Holds the small plate of an interferometer's reference mirror, so that it can be aimed in two axes and then stays put.

Datum: front face, centreline and top of the aluminium mount; x outward, y sideways, z up.

- Mount: M3 threads at x = 5 and 16, y = 34 and -34. One mount takes the holder at y = 34. A second, equal mount takes it at y = -34, with the plate, screws and beam mirrored too. One part should serve both.
- Mirror plate: 3 mm thick, back face at x = -4, from y = -3 to 25 and z = 1 to 31.
- Three M3 x 0.25 screws push on it at (y, z) = (1, 5), (1, 27) and (20, 16). An M3 screw with a spring washer pulls at (7, 16).
- The measuring beam, 5 mm wide, passes at y = -7, z = 26.
- Moving parts come to x = -18.
- Warmth should hardly shift the mirror.
- Number needed: 20 a year.

One part for two mirrored places means a shape that is symmetrical about its mid-height. The holder is an L, 32 mm tall, and is simply turned over for the other side. Its two 3.4 mm screw holes therefore run through the full height.

The foot is 8 mm thick and stands at the mount's edge, away from the beams. From it a 4 mm wall reaches across in front of the mount and ends at y = -3, which leaves 1.5 mm to the edge of the measuring beam. The wall gives the fine screws 16 turns of thread. It stands 1 mm off the mirror plate, so the plate can tilt.

Invar keeps the mirror in place. The 16 mm from the foot's screws to the wall grow about 0.02 µm/K, against 0.36 µm/K in aluminium.

The L is milled from block in two holdings. Its inside corner has 7.5 mm radius for a cutter stiff enough to reach 32 mm deep, and still clears the mirror plate.

The model, in FreeCAD:

```python
"""Reference holder. x and y are as in the brief; z = 0 is at mid-height, 16 mm above the top of the mount."""

import math

import FreeCAD as App
import Part
from FreeCAD import Vector

CLEAR = {2.5: 2.9, 3: 3.4, 4: 4.5, 5: 5.5, 6: 6.6, 12: 14}
HOLDER_T, HOLDER_SCREWS = 32, [(5, 34), (16, 34)]
HOLDER = [(-9, -3), (-5, -3), (-5, 30), (21, 30), (21, 38), (-9, 38)]
AIMING_SCREWS = [(1, -11), (1, 11), (20, 0)]
DRAW_SCREW = (7, 0)


def drilled(shape, points, d, depth, axis):
    return shape.cut([Part.makeCylinder(d / 2, depth, p, axis) for p in points])


back, wall = HOLDER[1][0], HOLDER[1][0] - HOLDER[0][0]
bottom = -HOLDER_T / 2

# Profile with the inner corner rounded
r = 7.5
x, y = HOLDER[2]
start, end = Vector(x, y - r, bottom), Vector(x + r, y, bottom)
middle = Vector(x + r - r * math.sqrt(0.5), y - r + r * math.sqrt(0.5), bottom)
corners = [Vector(u, v, bottom) for u, v in HOLDER[3:] + HOLDER[:2]]
outline = Part.makePolygon([end] + corners + [start])
profile = Part.Wire(outline.Edges + [Part.Arc(start, middle, end).toShape()])
holder = Part.Face(profile).extrude(Vector(0, 0, HOLDER_T))

holder = drilled(holder, [Vector(u, v, bottom) for u, v in HOLDER_SCREWS],
                 CLEAR[3], HOLDER_T, Vector(0, 0, 1))
holder = drilled(holder, [Vector(back, u, v) for u, v in AIMING_SCREWS],
                 3, wall, Vector(-1, 0, 0))
holder = drilled(holder, [Vector(back, *DRAW_SCREW)],
                 CLEAR[3], wall, Vector(-1, 0, 0))

result = holder
Part.show(result)
```
